It closes the motor end of a ball screw module and holds the screw's thrust bearings. Heights from the module's underside, widths from its centre plane.

- Module body: 82 wide up to 38, then walls at ±28.5 up to 63. Its end has M5 threads at ±33.5, heights 6.5 and 30.5, and dowel holes at ±33.5, height 18.5: one 4 mm, the other 4.1 mm, so that the pair can't bind.
- The channel inside is ±25.5 wide, with lips at ±22 from 59.5 up. The rail begins 14 mm in.
- Screw axis at 42. Two angular-contact bearings, 10 x 26 x 8 each.
- Different motor carriers bolt on outside by four M4 on a 38 circle. Their recess, 2.3 deep, centres on the bearings and clamps them through a shim, chosen from 0.1 to 0.5 thick.
- Two buffers with M3 studs at ±17.25, height 42, face the carriage.
- A cover band's end lies at 62.8 and is held by two M3 screws at ±14, 6 in from the body's end.
- Thrust up to 2,160 N either way.

180 a year.

Bearings, dowels and motor face must agree with one another, so I mill them in one aluminium block, in three set-ups: from outside, from inside, lined up on the hole bored with the bearings' seat, and from above for the band's two threads.

A plate 15 mm thick follows the module's end outline. Two dowels bring the screw in line with the rail, and four sunk M5 screws hold it. From it a plug reaches 12 mm into the channel, 2 mm short of the rail. The plug carries the buffers' threads and gives the band a seat at 62.8 mm; its upper part narrows to ±21.5 to pass the lips.

The bearing bore is 26 mm and 14 mm deep. The pair is 16 mm wide, so it stands 2 mm proud: that rim centres any motor carrier, which then clamps the outer rings through its shim. The carrier's recess is 2.3 mm deep, so without the shim they would have 0.3 mm of play. Behind them the hole narrows to 21 mm. Thrust on that shoulder is 2,160 / (π/4 x (26² - 21²)) = 12 MPa, which aluminium takes without a steel ring. The other way, four M4 screws share it at 540 N each.

The block is anodised, with the bearing bore and the dowel holes plugged: a layer of 10 µm would narrow them by as much.

CAD program (CadQuery, mm):

```python
"""Bearing block."""

import math
import cadquery as cq

PITCH = {3: 0.5, 4: 0.7, 5: 0.8, 6: 1, 8: 1.25, 10: 1.5, 12: 1.75, 16: 2}
CORE = {3: 2.5, 4: 3.3, 5: 4.2, 6: 5, 8: 6.8, 10: 8.5, 12: 10.2, 16: 14}
CLEAR = {3: 3.4, 4: 4.5, 5: 5.5, 6: 6.6, 8: 9}
COUNTERBORE = {3: 6.5, 4: 8, 5: 9.5, 6: 11}
SINK = {3: 3.5, 4: 4.5, 5: 5.5, 6: 6.5}
DOWEL, DOWEL_L, DOWEL_DEPTH, DOWEL_GRIP, LEAD_IN = 4, 16, 10, 0.02, 0.4
SHOULDER_H = 38
WALL_HALF = 28.5
END_HALF, END_TOP, END_SCREW_Y, END_SCREW_Z = 40, 64, 33.5, (6.5, 30.5)
BEARING_BLOCK_T = 15
NEAR_PLUG = 12
PLUG_HALF = 25
PLUG_Z = (22, 50, 56)
STRIP_Z = 62.8
CLAMP_L = 12
CLAMP_Y = 14
SCREW_Z = 42
FIXED_D, FIXED_W, FIXED_PROUD, SHAFT_HOLE = 26, 8, 2, 21  # a pair of 7000 angular-contact bearings
NUT_CIRCLE = 38
CORE_HALF = 21.5
BUFFER_Y = 17.25


def both(v):
    return (-v, v)


def grid(xs, ys):
    """Points at every x and y."""
    return [(x, y) for x in xs for y in ys]


def corners(circle):
    """The two coordinates of four holes on a bolt circle, at 45 degrees."""
    return both(circle / 2 * math.sqrt(0.5))


def shifted(values, by):
    return [v + by for v in values]


def on(body, plane):
    """The body with a workplane whose normal points out of the material."""
    return body.copyWorkplane(cq.Workplane(plane))


def tapped(body, plane, points, size, depth):
    """Blind threads; the tap drill runs on for three pitches."""
    return (
        on(body, plane)
        .pushPoints(points)
        .hole(size, depth)
        .pushPoints(points)
        .hole(CORE[size], depth + 3 * PITCH[size])
    )


def seat(body, plane, points, d, depth):
    """A bore that fits, with its lead-in."""
    return on(body, plane).pushPoints(points).cskHole(d, d + 2 * LEAD_IN, 90, depth)


def prism(x, points, amount):
    """An outline extruded along x; a third number rounds that corner."""
    body = (
        cq.Workplane("YZ", origin=(x, 0, 0))
        .polyline([p[:2] for p in points])
        .close()
        .extrude(amount)
    )
    for y, z, radius in (p for p in points if len(p) == 3):
        corner = cq.selectors.NearestToPointSelector((x + amount / 2, y, z))
        body = body.edges("|X").edges(corner).fillet(radius)
    return body


def mirrored(half):
    """An outline that is symmetric about its first coordinate's zero."""
    return [*half, *[(-p[0], *p[1:]) for p in reversed(half)]]


END_SCREWS = grid(both(END_SCREW_Y), END_SCREW_Z)
END_DOWELS = grid(both(END_SCREW_Y), [sum(END_SCREW_Z) / 2])
NUT_SCREWS = grid(corners(NUT_CIRCLE), shifted(corners(NUT_CIRCLE), SCREW_Z))  # for the motor carrier; the name comes from the ball nut, which has the same circle
END_PROFILE = mirrored([(END_HALF, 0, 1), (END_HALF, SHOULDER_H, 1), (WALL_HALF, SHOULDER_H, 2.5), (WALL_HALF, END_TOP, 1)])
PLUG_PROFILE = mirrored([(PLUG_HALF, PLUG_Z[0], 2), (PLUG_HALF, PLUG_Z[1]), (CORE_HALF, PLUG_Z[2], 7), (CORE_HALF, STRIP_Z)])


def end_piece(t, plug):
    """A plate that closes the module and is pinned in line with the rail; its plug carries the buffers and seats the strip."""
    outside = cq.Plane((-t, 0, 0), (0, -1, 0), (-1, 0, 0))
    inside = cq.Plane.named("YZ")
    plug_end = cq.Plane.named("YZ", (plug, 0, 0))
    strip_seat = cq.Plane.named("XY", (0, 0, STRIP_Z))

    body = prism(-t, END_PROFILE, t).union(prism(0, PLUG_PROFILE, plug))
    body = on(body, outside).pushPoints(END_SCREWS).cboreHole(CLEAR[5], COUNTERBORE[5], SINK[5])

    # Both holes grip their dowels; the drill runs on past the reamer.
    d = DOWEL - DOWEL_GRIP
    body = seat(body, inside, END_DOWELS, d, DOWEL_L / 2 + 0.5)
    body = on(body, inside).pushPoints(END_DOWELS).hole(round(d - 0.2, 1), DOWEL_DEPTH)

    body = tapped(body, strip_seat, grid([CLAMP_L / 2], both(CLAMP_Y)), 3, 7.5)
    return tapped(body, plug_end, grid(both(BUFFER_Y), [SCREW_Z]), 3, 6)


def make_bearing_block():
    outside = cq.Plane((-BEARING_BLOCK_T, 0, 0), (0, -1, 0), (-1, 0, 0))
    housing = end_piece(BEARING_BLOCK_T, NEAR_PLUG)
    housing = on(housing, outside).pushPoints([(0, SCREW_Z)]).hole(SHAFT_HOLE)
    housing = seat(housing, outside, [(0, SCREW_Z)], FIXED_D, 2 * FIXED_W - FIXED_PROUD)
    return tapped(housing, outside, NUT_SCREWS, 4, 10)


result = make_bearing_block()
```
